Each of the two tail fins on this unmanned aircraft is a printed blade that comes off its printed root. A spar joins them. Measure along the rudder's hinge line, with zero at the lower hinge and up positive.

Blade and root meet at -1.5 mm. The bores for the spar are 16.3 mm. They run up 373 mm through the blade into the corner piece that carries the tailplane, and down 111 mm into the root. The spar is bonded above the joint. Below it, one M4 screw at -101 mm, square to the spar, keeps the blade on.

At full rudder a side load of about 50 N acts 150 mm above the joint. The tail is far behind the balance point, so every gram counts. We build 48 fins a year.

The side load bends the spar by 50 N × 150 mm = 7.5 N m at the joint. A 16 mm tube with a 1 mm wall has a section modulus of 166 mm³, so the stress is 45 MPa. In 7075-T6, with a yield of 503 MPa, that leaves ample margin.

A solid bar would weigh about 270 g. The tube weighs 64 g.

It is sawn to 482 mm: 372 mm up, which carries it past the blade into the corner piece, and 110 mm down into the root. The 16 mm diameter leaves 0.15 mm all round for glue above and for a sliding fit below.

The only machining is a 4.5 mm cross hole for the screw. It sits near the lower end, where bending has almost died out. Its centre is 9 mm from the end, two hole diameters, which is tight and should be checked on the first fins.

The model, in CadQuery:

```python
"""Fin spar. Z runs along it with zero at the lower hinge, but down is positive here."""

import cadquery as cq

CLEAR = {3: 3.4, 4: 4.5, 5: 5.5, 6: 6.6, 8: 9}
SPAR_WALL = 1
FIN_SPAR_D = 16
FIN_SPAR = (-372, 110)
FIN_SCREW_X = 101


def tube(d, wall, start, end):
    profile = cq.Workplane("XY", origin=(0, 0, start)).circle(d / 2)
    if wall:
        profile = profile.circle(d / 2 - wall)
    return profile.extrude(end - start)


def make_fin_spar():
    screw = (
        cq.Workplane("XZ", origin=(0, 0, FIN_SCREW_X))
        .circle(CLEAR[4] / 2)
        .extrude(FIN_SPAR_D, both=True)
    )
    return tube(FIN_SPAR_D, SPAR_WALL, *FIN_SPAR).cut(screw)


result = make_fin_spar()
```
